Rain must not get in between a plastic connector case and the painted steel wall that it is screwed to, outdoors and in full sun. The case's open side faces the wall. Its rim is 64 mm wide and 132 mm high outside, with 4 mm corners and a 3 mm wall. From the rim's centre, four 4.2 mm screws stand at 17 mm to each side, 39 mm below and 51 mm above; each runs into an 8 mm boss level with the rim. A cable grommet in the wall, 18 mm above the centre, has a flange 22.4 mm across that stands 2.5 mm out. The joint should close to about 1.2 mm. We need 1,000 a year.

The rim is only 3 mm wide. A gasket cut as a bare frame would twist and slip off it during assembly, so I make one full sheet that covers the rim and all four bosses. The screws then place it.

EPDM stands sun and rain. A sheet of 1.5 mm closed to 1.2 is squeezed by 20 %, enough to follow an uneven painted wall. A steel-rule die cuts outline and holes in one stroke, and costs little at 1,000 a year.

The outline matches the rim, 64 x 132 mm with 4 mm corners. The screw holes are 4.5 mm, which leaves 1.75 mm of rubber on each boss to seal round the screw. The grommet gets a 28 mm hole, 2.8 mm clear of its flange all round.

The part in OpenSCAD (millimetres):

```openscad
// Case gasket, flat on Z = 0, with Y up the wall. The origin lies 142 mm below the rim's centre.

$fn = 96;

SIDES = [-1, 1];
CLEAR_M4 = 4.5;
CASE_WIDE = 64;
CASE_FOOT = 76;
CASE_TOP = 208;
RUBBER_SHEET = 1.5; // the sheet's thickness, before it is squeezed
CASE_SCREWS = corners(17, 45, [0, 148]);
CASE_PORT = [0, 160];
CASE_PORT_D = 20;

function corners(x, y, about = [0, 0]) =
    [for (i = SIDES, j = SIDES) about + [i * x, j * y]];

module holes(diameter, places) {
    for (place = places)
        translate(place)
            circle(d = diameter);
}

module gasket() {
    linear_extrude(RUBBER_SHEET)
        difference() {
            translate([0, (CASE_TOP + CASE_FOOT) / 2])
                offset(r = 4)
                    offset(delta = -4)
                        square([CASE_WIDE, CASE_TOP - CASE_FOOT], center = true);
            holes(CASE_PORT_D + 8, [CASE_PORT]);
            holes(CLEAR_M4, CASE_SCREWS);
        }
}

gasket();
```
